The bridge of an overhead crane runs between two rails. Near each corner a horizontal roller faces the rail's upright web and keeps the bridge from drifting sideways. This part carries one such roller.

- Datum: the roller's upright axis. The flat side of the bridge's end carriage, an 8 mm steel plate, is 55 mm away.
- The roller is a bought cam follower, 40 mm in diameter, that hangs below its support. Its M18 stud is 36.5 mm long and needs 16 mm of that for its nut.
- The rim of a running wheel passes 44 mm from the axis, measured along the rail.
- Side load 4.5 kN toward the carriage, a tenth of the loaded bridge's weight, acting 11 mm below the support.
- Wet, salt air. Sixteen a year.

The stud leaves 20 mm for its seat once the nut is on, so the lug is a flat 20 mm plate. The laser cuts the outline and a 16 mm hole from S355 in one pass. The hole is then drilled out and reamed to 18 H7, because a laser's cut through 20 mm is too rough and tapered for the stud's ground seat. The lug welds edge-on to the carriage.

It is 50 mm wide at the weld and tapers to a 34 mm round end. That gives the weld length where the moment is taken, and keeps the lug at least 19 mm clear of the running wheel.

The load acts 21 mm below the plate's middle and bends it with 4.5 kN × 21 mm = 95 N m. Just behind the hole the plate is about 36 mm wide, and bending and thrust together give 45 MPa there. The stiff plate keeps the roller's axis upright, so the roller meets the web squarely.

The model, in FreeCAD:

```python
"""Bridge guide lug."""

import FreeCAD as App
import Part
from FreeCAD import Vector

RAIL_WALL = 9  # the web is as thick as the flanges
RAIL_BACK = 3100
RAIL_WEB = RAIL_BACK - RAIL_WALL
GUIDE_D = 40
GUIDE_STUD = 18
GUIDE_LUG_T = 20
GUIDE_LUG_W = 50
GAUGE_PLAY = 4
CARRIAGE_OUT = 3012

GUIDE_X = RAIL_WEB - GAUGE_PLAY - GUIDE_D / 2
reach = GUIDE_X - CARRIAGE_OUT

z = -GUIDE_LUG_T / 2
sides = Part.makePolygon([
    Vector(0, 17, z),
    Vector(-reach, GUIDE_LUG_W / 2, z),
    Vector(-reach, -GUIDE_LUG_W / 2, z),
    Vector(0, -17, z),
])
nose = Part.Arc(Vector(0, -17, z), Vector(17, 0, z), Vector(0, 17, z)).toShape()
outline = Part.Wire(sides.Edges + [nose])

lug = Part.Face(outline).extrude(Vector(0, 0, GUIDE_LUG_T))
hole = Part.makeCylinder(GUIDE_STUD / 2, GUIDE_LUG_T + 2, Vector(0, 0, z - 1))

result = lug.cut(hole)
Part.show(result)
```
